The middle tray of a three-tier sewing box hangs between two sets of links, one from the tray below and one to the tray above. Its end wall holds the pivots for both. One wall design has to serve at the left and right ends.

Measured from the wall's middle and its base:

- Three pivots, at 59 mm in front, at the middle and 59 mm behind, all 22 mm up.
- Each takes a steel insert for a 6 mm hole, 7 mm long under a 9 mm flange.
- Load on a pivot: up to 95 N, mostly across its axis.
- Tray depth is 170 mm; the top tray rests on the rim at 51 mm.
- Front and back walls are 10 mm thick, with fingers at 5–11, 17–23, 29–35 and 41–47 mm.
- The base is glued to a floor panel.
- The inside must stay smooth for thread.

Quantity: 20,000 a year, for heated rooms with seasonal damp.

Because the three pivots are symmetrical about the middle, one wall fits both ends and the 20,000 a year need one drilling set-up.

The wall is planed pine, 170 x 51 x 10 mm, with the grain lengthwise. Its insert holes are 6 mm across and 7.5 mm deep. That gives the insert's tip 0.5 mm of room and leaves 2.5 mm of wood, so nothing shows inside. The outer holes end 13 mm from the roots of the corner joints, clear of the short grain there.

Each end is cut with four notches 6.1 mm wide and 10 mm deep, which leaves five fingers to interlock with the neighbours' four. The square notches suit a plain disc cutter, and the 0.1 mm of room takes the glue. The outer edges have a 1 mm radius.

The part in CadQuery (millimetres):

```python
"""Middle end."""

import cadquery as cq

DEPTH = 170
WALL = 10
BOTTOM_H = 64
MIDDLE_H = 53
EDGE = 1  # radius of the outer edges; the others are eased by sanding and drawn sharp
FINGER, GLUE_GAP = 6, 0.1
FIRST_FINGER = 5
LIP = 2
STEP, RISE = 59, 44  # from pivot to pivot of a link when shut, across and up
BOTTOM_PIVOT = 44
MIDDLE_PIVOT = BOTTOM_PIVOT + RISE - BOTTOM_H
INSERT = dict(d=7.5, length=8, pitch=2.5, pilot=6, depth=7.5)  # flanged screw-in insert M4 x 8 and its blind hole
OUTSIDE = cq.Workplane("XZ")  # of a wall: x along it, y up from its base


def pair(x):
    return (-x, x)


def notches(height, first, at_base):
    """Lower and upper flank of each notch in a wall's end."""
    lines = [first - FINGER, *range(first, height - 2, FINGER)]
    return [(z - GLUE_GAP / 2, z + FINGER + GLUE_GAP / 2) for z in lines[0 if at_base else 1::2]]


def finger_wall(length, height, at_base, first=FIRST_FINGER):
    """A wall along x with its outer face on y = 0 and its rim up; at_base: its lowest notch is open."""
    wall = (
        cq.Workplane("XY")
        .box(length, WALL, height, centered=(True, False, False))
        .edges()
        .filter(lambda e: e.Center().y < WALL - EDGE and e.Center().z > EDGE)
        .fillet(EDGE)
    )
    for low, high in notches(height, first, at_base):
        notch = (
            cq.Workplane("XZ")
            .pushPoints([(x, (low + high) / 2) for x in pair(length / 2)])
            .rect(2 * WALL, high - low)
            .extrude(-WALL)
        )
        wall = wall.cut(notch)
    return wall


MIDDLE_PIVOTS = [(y, MIDDLE_PIVOT - LIP) for y in (-STEP, 0, STEP)]
blank = finger_wall(DEPTH, MIDDLE_H - LIP, at_base=False)
places = MIDDLE_PIVOTS
screw = INSERT

result = (
    blank.copyWorkplane(OUTSIDE)
    .pushPoints(places)
    .hole(screw["pilot"], screw["depth"])
)
```
